- Presses one copper contact blade of a 63 A switch toward its partner, so that the pair grips a fixed contact.
- It lies in a plastic rotor between the blade's back and a pocket floor 1.66 mm behind it.
- The pocket is 5.4 mm wide and 18.4 mm long, and centred 10.5 mm from the rotor axis. Its ends run into the blade's slot and cannot hold anything. In the middle of the side away from the axis is a notch 3.6 mm wide and 1.6 mm deep; a stud stands on the other side.
- The blade offers support near both ends of the pocket, not in the middle.
- Force on the blade: 10 to 60 N.
- When the switch closes, the blade rocks and moves 0.1 mm toward the pocket floor here; 20,000 times.
- The rotor runs warm and sees arc gas.
- 240,000 needed a year.

The space is only 1.66 mm deep, which suits a bowed leaf better than a coil. The crown bears on the pocket floor and the two ends press on the blade, where it has metal to press on.

The strip is 0.46 mm thick, 5 mm wide and 18 mm long, and sits with a rise of 1.2 mm. Under load it bears on the floor at the two ends of its 4 mm crown, which leaves arms of 7 mm. Its rate is about 2 x 190,000 x 0.0406 / (7² x (7/3 + 2)) = 73 N/mm. The blade's 0.1 mm therefore adds only 7 N, and most of the force has to be there beforehand. For that the leaf is bowed further than it sits.

Formed to the shape in which it sits, the leaf would press with only 7 N when the switch is closed, 3 N short of the lower limit. Each of its two bends is therefore 3° sharper, and the program draws the leaf in this free shape. The free rise is then 1.2 + 7 x tan 3° = 1.57 mm, and the force 0.37 x 73 = 27 N with the switch open and 34 N with it closed.

At the upper limit of 60 N the stress beside the crown is 30 x 7 / 0.176 = 1,190 MPa, so it takes hard stainless spring strip. The bends have a 3 mm inside radius, 6.5 times the thickness, because hard strip cracks in tight bends.

A tab 3.2 mm wide sits in the notch and stops the leaf from wandering out through the pocket's open ends. Tab and leaf are stamped in one piece.

CAD program (OpenSCAD, mm):

```openscad
// Contact spring, drawn as it is formed. The rotor presses it down to LEAF_RISE.
// The origin is on the blade's back, in the middle of the pocket, 10.5 mm from the rotor axis.
// X points away from that axis, and Z toward the pocket floor.

$fn = 96;

BLADE = 1.52;
BLADE_PEG = 1.3;
LEAF = 0.46;
LEAF_WIDTH = 5;
LEAF_SPAN = 18;
LEAF_CROWN = 4;
LEAF_RISE = 1.2;
LEAF_OVERBEND = 3;  // degrees that each bend is sharper than in the rotor, where span and rise are measured
LEAF_TAB = 3.2;
POCKET = BLADE_PEG + BLADE + LEAF_RISE + LEAF;

BEND = 3;  // inside radius of the bends
BEND_STEPS = 12;

foot = LEAF / 2;
run = (LEAF_SPAN - LEAF_CROWN) / 2;
arm = norm([run, LEAF_RISE]);
slope = atan(LEAF_RISE / run) + LEAF_OVERBEND;
crown = foot + arm * sin(slope);
tip = LEAF_CROWN / 2 + arm * cos(slope);

function reversed(points) = [for (i = [len(points) - 1 : -1 : 0]) points[i]];
function mirrored(points) = [for (p = points) [-p[0], p[1]]];

// One face of the strip, from the crown out to the foot, at a distance from the centre line.
function face(distance) =
    let (
        radius = BEND + LEAF / 2,
        y = LEAF_CROWN / 2 - radius * tan(slope / 2),
        z = crown - radius
    )
    concat(
        [for (i = [0 : BEND_STEPS])
            let (a = slope * i / BEND_STEPS)
            [y + (radius + distance) * sin(a), z + (radius + distance) * cos(a)]],
        [[tip + distance * sin(slope), foot + distance * cos(slope)]]
    );

// The edge view of the strip.
module bent() {
    top = face(LEAF / 2);
    bottom = face(-LEAF / 2);
    polygon(concat(
        top,
        reversed(bottom),
        mirrored(bottom),
        reversed(mirrored(top))
    ));
}

module leaf() {
    intersection() {
        rotate([90, 0, 90])
            linear_extrude(2 * LEAF_WIDTH, center = true)
                bent();
        translate([0, 0, -1])
            linear_extrude(POCKET) {
                square([LEAF_WIDTH, 2 * LEAF_SPAN], center = true);
                translate([LEAF_WIDTH / 2, 0])  // a tab locates it in the rotor
                    square(LEAF_TAB, center = true);
            }
    }
}

leaf();
```
